The removable sample rack of a titrator sits on this part, which turns it. Measured up from the pulley on which it stands, it reaches to 35 mm, where a nut and a 25 mm washer clamp it on a 16 mm shaft with a 5 mm key. The rack's deck rests at 26 mm, has a 30 mm centre hole and takes a 6 mm drive pin in a 6.3 mm hole, 54 mm from the axis. A knob on the shaft's M8 end clamps the rack down. Below, the part passes through a fixed collar with a 39 mm hole, whose top is at 14 mm; a size 35 V-ring fills the space from there to 20 mm. It passes 3 N m of torque and 5.1 N m of tilt from a rack loaded on one side. Users set the rack down by feel, with wet hands. 200 are needed yearly.

Centring and squareness decide this part, so bore, spigot and the flange's upper face, on which the rack sits, are turned in one chucking from aluminium. The flange's underside, the neck and the lower face follow on a mandrel in that bore, then the keyway is broached and the pin's hole reamed in a jig.

A 36 mm neck suits the V-ring and clears the collar by 1.5 mm all round. The flange is 124 mm across and 6 mm thick. It gives the rack a wide seat against tilt and leaves 5 mm of metal outside the pin, which sees 3 / 0.054 = 56 N.

The spigot is 29.8 mm in the 30 mm hole and stands 9 mm above the seat. Its top 3.5 mm taper to 25.4 mm, so a rack set down 2 mm off centre still finds its way. A pin 10 mm long, flush below the flange, stands only 4 mm proud; the rack is centred before it meets the pin, and then only needs turning.

The part in build123d (millimetres):

```python
"""Hub."""

from collections import namedtuple
from build123d import *

Z = Vector(0, 0, 1)
PITCH = {3: 0.5, 4: 0.7, 5: 0.8, 6: 1, 8: 1.25}
TIGHT = 0.02
Bearing = namedtuple("Bearing", "bore inner outer d width")
B6004 = Bearing(20, 27, 27.6, 42, 12)
BASE_TOP = 30
SEAT_LOW = 3
BEARING_GAP = 27
COLLAR_L = 7
SPINDLE_D = 16
KEY_W = 5
INDEX_T = 1
WHEEL_HUB_L = 16
HUB_NECK = 36
HUB_FLANGE = 124
HUB_FLANGE_T = 6
HUB_SPIGOT = 30
HUB_TOP = 143
PIN_R = 54
PIN_D = 6
HUB_CONE = (25.4, 3.5)
LOWER_Z = 134
BEARING_Z = (BASE_TOP + SEAT_LOW, BASE_TOP + SEAT_LOW + B6004.width + BEARING_GAP)
COLLAR_Z = BEARING_Z[1] + B6004.width
INDEX_Z = COLLAR_Z + COLLAR_L
WHEEL_Z = INDEX_Z + INDEX_T
HUB_Z = WHEEL_Z + WHEEL_HUB_L
Bore = namedtuple("Bore", "kind d depth way at blind pitch head")


def bores(kind, d, depth, way, spots, blind=False, pitch=None, head=None):
    """Like holes. kind: drill, ream, tap, flat (a flat floor), sink (with a 90 degree seat of diameter head) or cut (by laser)."""
    return [Bore(kind, d, depth, way, Vector(spot), blind, pitch or (PITCH[d] if kind == "tap" else 0), head) for spot in spots]


def tap_drill(bore):
    return round(bore.d - bore.pitch + 0.01, 1)


def core_depth(bore):
    """How deep a hole is drilled: a blind thread has room for its tap."""
    return bore.depth + 2 * bore.pitch * bore.blind


HUB_HOLES = dict(pin=bores("ream", PIN_D - TIGHT, HUB_FLANGE_T, -Z, [(-PIN_R, 0, LOWER_Z - HUB_Z)]))


def every(holes):
    return [bore for group in holes.values() for bore in group]


def drill(holes):
    """Cuts a piece's holes; threads stand at their major diameter."""
    for bore in every(holes):
        mouth = Plane(bore.at, z_dir=bore.way)
        cutters = [Solid.make_cylinder(bore.d / 2, bore.depth, mouth)]
        if bore.kind == "tap" and bore.blind:
            cutters.append(Solid.make_cylinder(tap_drill(bore) / 2, core_depth(bore), mouth))
        if bore.kind == "sink":
            cutters.append(Solid.make_cone(bore.head / 2, bore.d / 2, (bore.head - bore.d) / 2, mouth))
        for cutter in cutters:
            add(cutter, mode=Mode.SUBTRACT)


def spin(profile, mode=Mode.ADD):
    """Revolves a closed outline of (diameter, z) about Z."""
    revolve(Face(Wire.make_polygon([(d / 2, 0, z) for d, z in profile])), Axis.Z, mode=mode)


def block(xs, ys, zs, mode=Mode.ADD):
    add(Solid.make_box(xs[1] - xs[0], ys[1] - ys[0], zs[1] - zs[0], Plane((xs[0], ys[0], zs[0]))), mode=mode)


HUB_L, HUB_SEAT, KEYWAY_TO = HUB_TOP - HUB_Z, LOWER_Z - HUB_Z, SPINDLE_D / 2 + 2.3
HUB_OUTSIDE = [(HUB_NECK - 2, 0), (HUB_NECK, 1), (HUB_NECK, HUB_SEAT - HUB_FLANGE_T), (HUB_FLANGE, HUB_SEAT - HUB_FLANGE_T), (HUB_FLANGE, HUB_SEAT),
               (HUB_SPIGOT - 0.2, HUB_SEAT), (HUB_SPIGOT - 0.2, HUB_L - HUB_CONE[1]), (HUB_CONE[0], HUB_L)]
HUB_INSIDE = [(SPINDLE_D, HUB_L), (SPINDLE_D, 0.5), (SPINDLE_D + 1, 0)]

with BuildPart() as part:
    spin(HUB_OUTSIDE + HUB_INSIDE)
    block((0, KEYWAY_TO), (-KEY_W / 2, KEY_W / 2), (0, HUB_L), Mode.SUBTRACT)
    drill(HUB_HOLES)

result = part.part
```
